If the rope of a hoist goes slack, it must not climb out of the grooves of its drum. Four fixed bars of 20 mm diameter run alongside the drum, 85 mm from its axis, and each is to carry a loose roller between two end faces 229 mm apart. The 6.5 mm rope lies with its outside at a 68.25 mm radius; the lands between the grooves are at 64.25 mm. The rope may brush the roller at up to 0.25 m/s and must not be damaged. Inside the housing it can reach 80 °C. That makes 1,200 rollers a year.

The roller has to clear a properly wound rope yet leave a gap too small for a loose one. At 32 mm diameter its surface lies at a 69 mm radius: 0.75 mm outside the rope and 4.75 mm above the lands. A 6.5 mm rope cannot pass.

Acetal slides on the steel bar without grease and is kind to the rope. The bore is 20.4 mm, so the roller turns freely, and the play shifts the gaps by only 0.2 mm.

Plastic grows when warm. Over 227 mm, acetal gains about 0.025 mm per degree, or 1.5 mm from 20 to 80 °C. I therefore leave 2 mm of end play.

The bore is plain and the ends are square, but stock acetal tube does not fit as it comes: it is extruded oversize outside and undersize inside, to be machined. It could jam on the bar or use up the 0.75 mm gap to the rope. The roller is therefore sawn from tube with a thicker wall, bored to 20.4 mm and turned to 32 mm.

CAD program (build123d, mm):

```python
"""Keeper roller."""

from math import radians, sin, tan
from build123d import *

LEAD_IN = 0.5
WEB_X = (-73, -63)
PLATE_X = 168
TIE_X = WEB_X[1] + 2
TIE_LONG = PLATE_X - TIE_X
ROLLER_PLAY = 2  # room for the acetal to grow when warm
ROLLER_D, ROLLER_BORE, ROLLER_LONG = 32, 20.4, TIE_LONG - ROLLER_PLAY


def rounded_wire(corners, radii):
    edges, ends = [], []
    for before, corner, after, r in zip([corners[-1], *corners], corners, [*corners[1:], corners[0]], radii):
        a, b = (before - corner).normalized(), (after - corner).normalized()
        half = radians(a.get_angle(b)) / 2
        ends.append((corner + a * (r / tan(half)), corner + (a + b).normalized() * (r / sin(half) - r) if r else None, corner + b * (r / tan(half))))
    for (start, crown, end), following in zip(ends, [*ends[1:], ends[0]]):
        if crown is not None:
            edges.append(Edge.make_three_point_arc(start, crown, end))
        if (following[0] - end).length > 1e-6:
            edges.append(Edge.make_line(end, following[0]))
    return Wire(edges)


def outline(points, radius=0, less=()):
    """A face through corners (x, y) or (x, y, radius), less some other faces."""
    face = Face(rounded_wire([Vector(p[:2]) for p in points], [p[2] if len(p) > 2 else radius for p in points]))
    face = face if face.normal_at().Z > 0 else -face
    return face.cut(*less).faces()[0] if less else face


def spun(outside, inside=None, mode=Mode.ADD):
    """Revolves about Z. Both profiles rise, as (diameter, z) or (diameter, z, corner radius)."""
    inside = inside or [(0, outside[0][1]), (0, outside[-1][1])]
    revolve(Plane.XZ * outline([(p[0] / 2, *p[1:]) for p in [*outside, *reversed(inside)]]), Axis.Z, mode=mode)


def stepped(z, *steps, edge=LEAD_IN):
    """A profile from z through steps of (diameter, up to), chamfered at both ends; a bore has a negative edge."""
    points = []
    for d, to in steps:
        points += [(d, z), (d, to)]
        z = to
    (d0, z0), (d1, z1) = points[0], points[-1]
    return [(d0 - 2 * edge, z0), (d0, z0 + abs(edge)), *points[1:-1], (d1, z1 - abs(edge)), (d1 - 2 * edge, z1)] if edge else points


def plain(z, *steps):
    return stepped(z, *steps, edge=0)


outside = plain(0, (ROLLER_D, ROLLER_LONG))
inside = plain(0, (ROLLER_BORE, ROLLER_LONG))

with BuildPart() as round_piece:
    spun(outside, inside)

result = round_piece.part
```
